Two of these rails carry the diesel of a tracked robot, one under each side of it. A rail stands on a flat steel hull floor and must hold two rubber mounts 520 mm apart, with their seats 100 mm above the floor. Each mount has a base of 183 × 75 mm, its length along the rail, and two M12 bolts at 140 mm centres. A mount carries about 1 kN at rest; allow 3 kN for shocks. Along the hull there is room from 149 mm ahead of the front mount's centre to 136 mm behind the rear one's, where the floor starts to rise. The bay is hot and oily, and the bolts can only be reached from above. The shop needs 80 a year.

Bolts that can only be reached from above need threads in the rail itself. That decides the wall: 12 mm gives an M12 bolt one diameter of thread, without nuts inside a closed section.

The rail is hot-finished S355 box section, 150 wide and 100 high, sawn to 750 mm, drilled, tapped, welded to the floor and painted. The height follows from the mount seats. The width follows from the corners: they are drawn at 24 mm, so 102 mm of the top stays flat under the 75 mm base. Hot-finished tube may be rounded to three times its wall, 36 mm, which still leaves 78 mm. Cold-formed tube of this wall may reach 43 mm and leave only 64 mm, so the order must say hot-finished. A 100 mm wide tube would leave only 52 mm even with 24 mm corners.

Strength is no concern at 3 kN, because the floor supports the rail along its length. The four holes lie 70 mm either side of the two mount centres. The rail runs 120 mm beyond the front mount's centre and 110 mm beyond the rear one's, inside the room given.

The part in CadQuery (millimetres):

```python
"""Engine bearer. x runs aft, with the mounts' centres at 480 and 1000; y = 0 is the rail's middle, and z = 0 its mid-height, 50 above the floor."""

import cadquery as cq

BEARER_Y, BEARER, BEARER_W, MOUNT_H = 270, 100, 150, 50
ENGINE_FEET = [(x, y) for x in (480, 1000) for y in (-BEARER_Y, BEARER_Y)]
MOUNTS = {"Engine mount": (183, 75, MOUNT_H, 16, 140, 12), "Pump mount": (120, 60, 38, 12, 100, 10)}  # length, width, height, thread, the base's hole centres and bolts
SIDES = (-1, 1)


def box_tube(plane, length, w, h, wall):
    outer = cq.Workplane(plane).rect(w, h).extrude(length).edges("|X").fillet(2 * wall)
    inner = cq.Workplane(plane).rect(w - 2 * wall, h - 2 * wall).extrude(length).edges("|X").fillet(wall)
    return outer.cut(inner)


def mount_bolts(piece, feet):
    return [(x + k * MOUNTS[piece][4] / 2, y) for x, y in feet for k in SIDES]


def make_engine_bearer():
    bearer = box_tube(cq.Plane.named("YZ", origin=(360, 0, 0)), 750, BEARER_W, BEARER, 12)
    holes = (
        cq.Workplane("XY", origin=(0, 0, BEARER / 2))
        .pushPoints(mount_bolts("Engine mount", [(x, 0) for x, y in ENGINE_FEET[::2]]))
        .circle(12 / 2)
        .extrude(-12)
    )
    return bearer.cut(holes)


result = make_engine_bearer()
```
